- Drives a 180-tooth bronze wheel, one tooth a turn, and must not be driven back by it.
- Wheel: normal module 1, pressure angle 20°, right-handed helix 3.18°, 10 mm thick, centre distance 99 mm.
- Datum: mid-thread, x toward the tail. Bearings of 12 mm bore: a thrust pair at x = -54.5 to -42.5, and one at 44 to 49. An M10 x 1 nut, 5 mm thick, clamps the pair from the motor side.
- A coupling with an 8 mm bore covers x = -80 to -68.5. Between it and the pair the shaft passes an 11 mm hole, from -65.5 to -61.
- The finished worm goes in through a 21 mm bore.
- Thrust 222 N at 0.33 N m; 1,200 N at 1.5 N m in a stall. Up to 750 rpm, greased.
- The shop cannot grind threads. 400 a year.

Locking needs a lead angle well under the friction angle, about 6° for greased steel on bronze. One start on an 18 mm pitch diameter gives asin(1/18) = 3.2°. The thread is 20 mm outside, which passes the 21 mm bore, and 32 mm long.

The material is 42CrMo4. Since the thread cannot be ground, its flanks are finish-cut on the lathe, nitrided and polished. The bearing journals are ground to k5, 12.001 to 12.009 mm; the model's 12.01 mm is a rounded figure. A grinding wheel cannot leave a sharp corner at the 14 mm shoulders, and the bearings' own corners clear only 0.3 mm. So a relief 1 mm wide and 0.2 mm deep is turned into each journal at its shoulder before grinding, and the wheel runs out into it. The nut's thread stays soft.

Beside the thread the shaft is 14 mm, thinner than the 15.5 mm root, so the tool runs out freely. The same 14 mm forms the collar against which the nut clamps the pair. Side forces of 81 and 36 N bend a 14 mm shaft over 95 mm by about 0.004 mm. This adds some 0.003 mm to the tooth play, which is set to 0.01 mm: 0.002° more at the table.

The motor end steps down to M10 x 1 with a relief groove, then to 8 mm for the coupling. A stall twists that end with only 15 MPa.

The model, in build123d:

```python
"""Worm. One start, right-handed, along z, which is the brief's x; the origin is the middle of the thread."""

from math import asin, cos, degrees, pi, radians, tan
from build123d import *

EDGE = 0.5
MODULE = 1
PRESSURE = 20
WORM_PD, WORM_LEN, GROOVE_ROOT = 18, 32, 0.67
HELIX = degrees(asin(MODULE / WORM_PD))  # the worm's lead angle
LEAD = pi * MODULE / cos(radians(HELIX))
WORM_OD, WORM_ROOT = WORM_PD + 2 * MODULE, WORM_PD - 2.5 * MODULE
HOUSING_X = 64
BRG_ID = 12
BRG_W = 6
TAIL_W = 5
FAR_X = 44
BRG_JOURNAL = BRG_ID + 0.01
NUT_OUT = 1.5
NUT_LEN = 11
PAIR_X = -HOUSING_X - NUT_OUT + NUT_LEN
NEAR_X = PAIR_X + 2 * BRG_W  # the shoulder of worm and housing
LOCK_D = 10
RELIEF_D = 8.6
RELIEF_W = 2
UNDERCUT_W, UNDERCUT_D = 1, BRG_JOURNAL - 2 * 0.2  # the grinding wheel runs out here, at the shoulders
COLLAR_D, SHAFT_D, SHAFT_STEP, JOURNAL_X = 14, 8, -62, PAIR_X + 1
COUPLING_X = -85.5
JAW_GAP = 11
WORM_END = COUPLING_X + JAW_GAP / 2


def turned(profile):
    """A solid of revolution about z, from (diameter, z) corners."""
    with BuildPart() as part:
        with BuildSketch(Plane.XZ):
            Polygon(*[(d / 2, z) for d, z in profile], align=None)
        revolve(axis=Axis.Z)
    return part.part


def tube(outside, inside, height):
    return turned([(inside, 0), (outside, 0), (outside, height), (inside, height)])


WORM_RAMP = (WORM_OD - COLLAR_D) / 2
WORM_NEAR = [(SHAFT_D - 2 * EDGE, WORM_END), (SHAFT_D, WORM_END + EDGE), (SHAFT_D, SHAFT_STEP), (RELIEF_D, SHAFT_STEP),
             (LOCK_D, SHAFT_STEP + (LOCK_D - RELIEF_D) / 2), (LOCK_D, JOURNAL_X), (BRG_ID - EDGE, JOURNAL_X), (BRG_JOURNAL, JOURNAL_X + EDGE),
             (BRG_JOURNAL, NEAR_X - UNDERCUT_W), (UNDERCUT_D, NEAR_X - UNDERCUT_W), (UNDERCUT_D, NEAR_X),
             (COLLAR_D, NEAR_X), (COLLAR_D, -WORM_LEN / 2 - WORM_RAMP), (WORM_OD, -WORM_LEN / 2)]
WORM_FAR = [(WORM_OD, WORM_LEN / 2), (COLLAR_D, WORM_LEN / 2 + WORM_RAMP), (COLLAR_D, FAR_X),
            (UNDERCUT_D, FAR_X), (UNDERCUT_D, FAR_X + UNDERCUT_W), (BRG_JOURNAL, FAR_X + UNDERCUT_W),
            (BRG_JOURNAL, FAR_X + TAIL_W), (BRG_ID - 2 * EDGE, FAR_X + TAIL_W + EDGE)]
WORM_TURNS = 7  # of the groove, each side of the middle

# The flanks are finish-cut, nitrided and polished instead of thread-ground
deep = WORM_RAMP
wide = GROOVE_ROOT / 2 + deep * tan(radians(PRESSURE))
with BuildPart() as groove:
    with BuildSketch(Plane.XZ), Locations((WORM_ROOT / 2, 0)):
        Polygon((0, -GROOVE_ROOT / 2), (deep, -wide), (deep, wide), (0, GROOVE_ROOT / 2), align=None)
    sweep(path=Edge.make_helix(LEAD, LEAD, WORM_PD / 2), is_frenet=True)
with BuildPart() as worm:
    add(turned([(0, WORM_END), *WORM_NEAR, *WORM_FAR, (0, WORM_FAR[-1][1])]))
    with Locations(Pos(Z=JOURNAL_X)):
        add(tube(BRG_ID, RELIEF_D, -RELIEF_W), mode=Mode.SUBTRACT)
    for k in range(-WORM_TURNS, WORM_TURNS):
        add(groove.part.moved(Pos(Z=k * LEAD)), mode=Mode.SUBTRACT)

result = worm.part
```
